On the axle of a robot's driven wheel, a screw in the axle's end clamps the wheel hub and two ball bearings' inner rings against a collar. A ring is needed to pass that force on in two places, and the same piece should serve both: between the two inner rings, and between the outer bearing and the hub. Each gap is 4 mm long. The axle is 12 mm in diameter, at most 12.01. The inner rings are 17.1 mm across, and the standing outer rings begin at 17.3. Another ring, also 4 mm long and with a bore of 24, keeps the two outer rings apart, and a retainer shuts them in. The M4 screw can pull with up to 4 kN. The ring turns with the axle, indoors. Four are used a year.

Only the inner rings may be touched, so the outside has to stay well under 17.1 mm. I take 16, which keeps 0.65 mm all round to the parts that stand still. The bore is 12.1: it slides over the bearing seats without force, and the bearings do the centring.

That leaves an area of π/4 x (16² - 12.1²) = 86 mm², so the full 4 kN presses with 47 MPa. Aluminium 6061-T6 takes several times that, and it turns easily from bar.

The length of 4 mm is the size that counts, with both faces square to the bore, because a skewed ring would tilt the bearings. Between the bearings it also has to match the ring between the outer rings within 0.02 mm, or clamping loads the balls; so the two are faced to the same length. A plain ring has no front or back, so it can't be fitted the wrong way round.

CAD program (build123d, mm):

```python
"""Inner spacer."""

from math import radians, sin, tan
from build123d import *

AXLE_D = 12
BEARING_GAP = 4
INNER_SPACER = (AXLE_D + 0.1, 16)


def outline(points, plane=Plane.XY):
    """A flat face through the corners (x, y); a third number rounds that corner."""
    if sum(a[0] * b[1] - a[1] * b[0] for a, b in zip(points, [*points[1:], points[0]])) < 0:
        points = points[::-1]
    corners = []
    for before, here, after in zip([points[-1], *points], points, [*points[1:], points[0]]):
        at, r = Vector(here[:2]), here[2] if len(here) > 2 else 0
        back, on = (Vector(before[:2]) - at).normalized(), (Vector(after[:2]) - at).normalized()
        half = radians(back.get_angle(on)) / 2
        corners.append((at + back * r / tan(half), at + (back + on).normalized() * (r / sin(half) - r), at + on * r / tan(half)) if r else (at,))
    edges = []
    for here, after in zip(corners, [*corners[1:], corners[0]]):
        if len(here) > 1:
            edges.append(Edge.make_three_point_arc(*here))
        if (after[0] - here[-1]).length > 1e-6:
            edges.append(Edge.make_line(here[-1], after[0]))
    return plane * Face(Wire(edges))


def oblong(x0, x1, y0, y1, r=0):
    return [(x0, y0, r), (x1, y0, r), (x1, y1, r), (x0, y1, r)]


def spin(profile, mode=Mode.ADD):
    """Revolves the corners (radius, z) about z."""
    revolve(outline(profile, Plane.XZ), Axis.Z, mode=mode)


with BuildPart() as spacer:
    spin(oblong(INNER_SPACER[0] / 2, INNER_SPACER[1] / 2, 0, BEARING_GAP))

result = spacer.part
```
